Clamping a sheet bracket to the top of a gas valve is this piece's job, and it must keep the valve from twisting in the bracket when the lever is forced with 3 N m. Above the valve's top face, the datum, lie the 1.5 mm sheet with its 22.5 mm hole and a neck whose M22x1 thread runs from 3 to 18.5 mm; the lever turns from 19 mm upwards. Fitters already carry a 25 mm spanner for the valve's ends, the unit hangs indoors in view, and 1,500 are used each year.

A plain hexagon nut does this, turned from 25 mm bar in 316L so that it fits the spanner already in use and doesn't rust on a visible panel. It is passivated after turning.

Friction between the valve and the sheet has to hold 3 N m, since the nut itself could turn on its thread. At a radius of about 11.8 mm and a friction of 0.15 that takes 3,000 / (0.15 x 11.8) = 1.7 kN, which the nut reaches with light tightening. The nut's chamfer leaves a face 24.5 mm across, so it bears on a ring only 1 mm wide around the hole; 1.7 kN there is 23 MPa.

I make it 6 mm high. Seated on the sheet it spans 1.5 to 7.5 mm, and 4.5 mm of that is on full thread. That leaves 11.5 mm below the lever.

The part in build123d (millimetres):

```python
"""Panel nut. Its underside is z = 0, which lies 1.5 mm above the valve's top face."""

from math import radians, tan
from build123d import *

NECK_THREAD = (22, 1)
EDGE = 0.5
PANEL_NUT_AF = 25
PANEL_NUT_H = 6


def revolved(*points, mode=Mode.ADD):
    """A round feature about Z, from (diameter, height) points, closed along the axis."""
    with BuildSketch(Plane.XZ) as section:
        points = [(0, points[0][1]), *points, (0, points[-1][1])]
        Polygon(*dict.fromkeys((d / 2, z) for d, z in points), align=None)
    revolve(section.sketch, Axis.Z, mode=mode)


def hexagon(af, z0, z1, chamfered=True):
    with BuildPart() as prism:
        with BuildSketch(Plane.XY.offset(z0)):
            RegularPolygon(af / 2, 6, major_radius=False)
        extrude(amount=z1 - z0)
        if chamfered:
            face_d, h = af - EDGE, 0.1 * af * tan(radians(30))
            revolved((face_d, z0), (face_d + 0.2 * af, z0 + h), (face_d + 0.2 * af, z1 - h), (face_d, z1), mode=Mode.INTERSECT)
    add(prism.part)


with BuildPart() as nut:
    hexagon(PANEL_NUT_AF, 0, PANEL_NUT_H)
    Hole(NECK_THREAD[0] / 2)

result = nut.part
```
